- Hinged blade for a two-blade lifting rotor that turns anticlockwise seen from above.
- Datum: the blade's pivot, 27 mm from the rotor's axis and parallel to it.
- The pivot is a bush, 12 mm outside and 7 mm long, pressed into the blade. Thrust washers, 20 mm across, lie above and below with 8 mm between them.
- Screw heads, 5.5 mm across, stand 20.3 mm inward of the pivot and 6.7 mm to each side.
- The next rotor's axis is 702 mm away; tips must pass at least 100 mm apart.
- Thrust per rotor: 41 N at 4,000 rpm, 93 N at 6,000. The motor gives 1.5 N m steadily and 3.3 N m at peak.
- Allow 1,860 N of outward pull per blade at 6,000 rpm.
- Grit, spray and knocks; blades are replaced often.
- 12,000 a year.

A blade that is often broken has to be cheap, so it is moulded in PA6-GF30, parted along its leading and trailing edges.

It reaches 265 mm from the pivot. That makes a 584 mm rotor, with 118 mm between neighbouring tips. The chord grows to 51 mm at 84 mm out and falls to 9 mm at the tip. Pitch drops from 19° to 7° as the speed rises outward.

The blade rises at 2°. At 6,000 rpm the pull then has a downward part of 1,860 x sin 2° = 65 N, against 46.5 N of thrust per blade, so spin takes much of the bending off the root.

The root is 32 mm wide and 8 mm thick, to fit between the washers. Its end, 16 mm in radius, swings clear of the screw heads. Grooves in both faces leave a 4.5 mm web and even out the wall. Across the eye about 146 mm² remains: 13 MPa on average. The eye is 11.97 mm, a press fit for the bush.

CAD program (build123d, mm):

```python
"""Blade anticlockwise."""

from math import radians, tan
from build123d import *

ROOT_W = 32
ROOT_T = 8
ROOT_L = 17
CORING_R, CORING_W, CORING_WEB, CORING_END = 11, 2, 4.5, 15.5  # grooves in both faces of the root even out its wall
BLADE = [  # from the pivot: chord, thickness, edge, pitch angle, sweep
    (15, 31, 5.8, 4.6, 0, 0), (34, 34, 5, 2, 11, -1), (58, 45, 4.2, 1, 19, -3), (84, 51, 3.9, 0.9, 18, -4),
    (112, 49, 3.5, 0.9, 15, -3), (140, 45, 3.1, 0.9, 12, -2), (168, 40, 2.7, 0.9, 10, -1), (196, 34, 2.3, 0.9, 9, 0),
    (222, 28, 2, 0.9, 8, 0), (247, 20, 1.6, 0.9, 7, -1), (265, 9, 1.3, 0.9, 7, -4)]
BLADE_CONE = 2  # the tips stand above the roots, so that the spin bears the thrust's bending
BUSH_HOLE = 11.97
LEFT = (Align.MIN, Align.CENTER)


def slope(length, angle):
    return length * tan(radians(angle))


def blade_point(row, along, side):
    """On the blade's section: along the chord from the leading edge (0 to 1); side 1 above, -1 below, 0 between."""
    x, chord, thick, edge, pitch, sweep = row
    y = chord * (0.5 - along)
    swell = 3.45 * along ** 0.7 * (1 - along) ** 1.3 + 0.3 * along * (1 - along)
    camber = 0.12 * chord * along * (1 - along) * (pitch > 0)
    return x, y + sweep, slope(y, pitch) + slope(x - BLADE[0][0], BLADE_CONE) + camber + side * (edge + (thick - edge) * swell) / 2


def blade_form():
    steps = (0, 0.1, 0.25, 0.45, 0.7, 1)
    with BuildPart() as part:
        with BuildSketch():
            Circle(ROOT_W / 2)
            Rectangle(ROOT_L, ROOT_W, align=LEFT)
            Circle(BUSH_HOLE / 2, mode=Mode.SUBTRACT)
        extrude(amount=ROOT_T / 2, both=True)
        chamfer(part.edges().filter_by(Axis.Y).group_by(Axis.X)[-1], 0.7)
        sections = []
        for row in BLADE:
            upper, lower = ([blade_point(row, s, side) for s in steps] for side in (1, -1))
            with BuildLine(mode=Mode.PRIVATE) as line:
                Spline(*upper)
                Line(upper[-1], lower[-1])
                Spline(*lower[::-1])
                Line(lower[0], upper[0])
            sections.append(Face(line.wire()))
        loft(sections)
    return part.part


with BuildSketch() as grooves:
    Circle(CORING_R + CORING_W / 2)
    with GridLocations(0, 2 * CORING_R / 5, 1, 6):
        Rectangle(CORING_END, CORING_W - 0.5, align=LEFT)
    Circle(CORING_R - CORING_W / 2, mode=Mode.SUBTRACT)
with BuildPart() as part:
    add(blade_form())
    for side in (1, -1):
        extrude(Pos(0, 0, side * CORING_WEB / 2) * grooves.sketch, amount=ROOT_T, dir=(0, 0, side), mode=Mode.SUBTRACT)

result = part.part
```
